- Joins a servo's crank to a cargo hook in a drone. The same piece serves front and rear.
- Datum: the crank pin; x runs to the hook's pin, 70.06 mm away.
- Both pins: 4 mm shoulders, 3 long, stainless steel, never greased.
- Locked position, 6° past dead centre: the crank's axis lies at x = -9.93, y = 1.19. A screw head there, 5.5 across, is the only thing the link can stop against.
- Load: 170 N along the link when the servo stalls.
- Hand release: at the rear, a wall's outer face lies 30.5 beyond the hook's pin, with an opening 22 high and 7 wide. A finger must be able to push the link there. In front, a door lies 40 beyond the pin.
- Damp and dust. 60 a year.

The link is bearing, stop and release lever in one flat piece. Phosphor bronze runs dry on stainless pins and doesn't rust, so the eyes need no bushes. At 2.5 mm thick it turns freely on the 3 mm shoulders.

The body is 9 mm wide. Beside a 4 mm eye, 170 N acts on 5 x 2.5 mm, which is 14 MPa.

Beyond the crank pin a nose, 4.5 mm wide, reaches 2.5 mm past the crank's axis. Its face lies at y = 3.96: the axis at 1.19, half the screw's head at 2.75, and 0.02 of play. So it comes to rest on the head just past dead centre, and the load can't turn the crank back.

Beyond the hook's pin a tail runs on for 39 mm, 6 mm wide. At the rear it stands 8.5 mm out of the wall, for a finger. In front the same tail ends 1 mm short of the door.

The blank is laser-cut, the eyes are finished in a jig, and tumbling takes off the edges.

The part in FreeCAD (millimetres):

```python
"""Latch link. From the crank pin along x. Past centre, its nose lies on the head of the horn's screw"""

import math
import FreeCAD as App
import Part
from FreeCAD import Vector

KEEL_X = 0
LATCH_Z = 42
CRANK_R = 10
PAST_CENTRE = 6
HOOK_Y = 80
PIVOT_L = 20
PIVOT_WASHER = (15, 1)
LINK_PIN_D = 4
LINK_T = 2.5
LINK_W = 9
LINK_X = KEEL_X + PIVOT_WASHER[1] + PIVOT_L  # the face of horn and hooks
LINK_L = math.hypot(HOOK_Y - CRANK_R * math.cos(math.radians(PAST_CENTRE)), CRANK_R * math.sin(math.radians(PAST_CENTRE)))
LINK_TAIL = 39
TAIL_W = 6
HORN_HEAD_D, NOSE_PAST, NOSE_W = 5.5, 2.5, 4.5  # the horn's screw, on which the links' noses stop
SIDES = (1, -1)


def polar(radius, angle):
    return radius * math.cos(math.radians(angle)), radius * math.sin(math.radians(angle))


def outline(points):
    """A face from its corners; a corner with a third number is rounded to that radius."""
    corners = [Vector(p[0], p[1], 0) for p in points]
    bends = []
    for i, p in enumerate(points):
        corner = corners[i]
        if len(p) == 2:
            bends.append([corner])
            continue
        back = (corners[i - 1] - corner).normalize()
        ahead = (corners[(i + 1) % len(corners)] - corner).normalize()
        angle = back.getAngle(ahead) / 2
        reach = p[2] / math.tan(angle)
        middle = corner + (back + ahead).normalize() * (p[2] / math.sin(angle) - p[2])
        bends.append([corner + back * reach, middle, corner + ahead * reach])
    edges = []
    for i, bend in enumerate(bends):
        start, end = bends[i - 1][-1], bend[0]
        if start.distanceToPoint(end) > 1e-6:  # two roundings may meet
            edges.append(Part.LineSegment(start, end).toShape())
        if len(bend) > 1:
            edges.append(Part.Arc(*bend).toShape())
    return Part.Face(Part.Wire(edges))


CRANK_PINS = [Vector(LINK_X, s * polar(CRANK_R, -PAST_CENTRE)[0], LATCH_Z + s * polar(CRANK_R, -PAST_CENTRE)[1]) for s in SIDES]

tilt = math.degrees(math.asin((LATCH_Z - CRANK_PINS[0].z) / LINK_L))
x, y = polar(CRANK_R, 180 - PAST_CENTRE - tilt)
tip, face, half = x - NOSE_PAST, y + HORN_HEAD_D / 2 + 0.02, LINK_W / 2

# the link with its nose
link = outline([
    (tip, face, 1),
    (-half, face, 1.5),
    (-half, -half, half),
    (LINK_L + half, -half, half),
    (LINK_L + half, half, half),
    (3 * half, half),
    (0, face + NOSE_W, 8),
    (tip, face + NOSE_W, 3),
]).extrude(Vector(0, 0, LINK_T))

# the tail, round at its end
tail = outline([
    (LINK_L, -TAIL_W / 2),
    (LINK_L + LINK_TAIL, -TAIL_W / 2, TAIL_W / 2),
    (LINK_L + LINK_TAIL, TAIL_W / 2, TAIL_W / 2),
    (LINK_L, TAIL_W / 2),
]).extrude(Vector(0, 0, LINK_T))
link = link.fuse(tail).removeSplitter()

for pin_x in (0, LINK_L):
    link = link.cut(Part.makeCylinder(LINK_PIN_D / 2, LINK_T + 2, Vector(pin_x, 0, -1)))

result = link
Part.show(result)
```
